Quarter-turn locks hold the door and the side panel of an indoor control cabinet shut, and each lock needs a cam that hooks behind the edge of a 2 mm sheet, 300 cams a year in all. From the lock's axis that edge is 13 mm away at the door and 12 mm at the panel, and a folded wall behind the door limits the reach to 26 mm; the lock ends in a 6.35 mm square tail, 2.6 mm long, with an M4 screw and a 9 mm washer, and when shut the sheet's rear face lies 0.1 mm in front of the cam's seat. Unlocked, the cam must pass the edge freely while rubber bumpers hold the door or panel 1 mm further out; turning the key by hand must then draw it in, and the cam must hold about 105 N when someone pulls at the door's free edge.

Turning this cam has to pull the door or panel in as well as hold it. With the bumpers relaxed, the sheet's rear face stands 1 - 0.1 = 0.9 mm behind the cam's front face, so a square edge would strike the sheet. I grind a 20 degree bevel, 1.5 mm deep, which slips behind it and draws it in. Both long edges have the bevel, so either can lead.

The blank is laser cut from 3 mm DC01 steel, tumbled and zinc plated, because paint would rub off where it slides. It is 18 mm wide, so the unlocked cam clears the nearer sheet edge by 12 - 9 = 3 mm. Its 24 mm reach puts 11 mm behind the door's frame and 12 mm behind the panel's rail, and stays 2 mm inside the limit.

The 6.65 mm square hole slips over the tail. At 3 mm the cam is 0.4 mm thicker than the tail is long, so the washer clamps the cam and doesn't land on the tail.

CAD program (OpenSCAD, mm):

```openscad
// Lock cam. Its bevelled edges draw door or panel onto the bumpers.

$fn = 96;

TAIL = 6.35;
CAM_REACH = 24;
CAM_W = 18;
CAM_T = 3;
CAM_LEAD = 1.5;
CAM_SLOPE = 20;

eps = 0.01;
edge = CAM_W / 2;

module cam_blank() {
    translate([0, 0, -CAM_T])
        linear_extrude(CAM_T)
            difference() {
                hull() {
                    circle(d = CAM_W);
                    translate([0, CAM_W / 2 - CAM_REACH]) circle(d = CAM_W);
                }
                square(TAIL + 0.3, center = true);
            }
}

// Wedge above the sloped edge, along the whole cam
module bevel() {
    rotate([90, 0, 0])
        linear_extrude(2 * CAM_REACH + 2 * eps, center = true)
            polygon([
                [edge + eps, -CAM_LEAD - eps * tan(CAM_SLOPE)],
                [edge + eps, eps],
                [edge - (CAM_LEAD + eps) / tan(CAM_SLOPE), eps]
            ]);
}

difference() {
    cam_blank();
    bevel();
    mirror([1, 0, 0]) bevel();
}
```
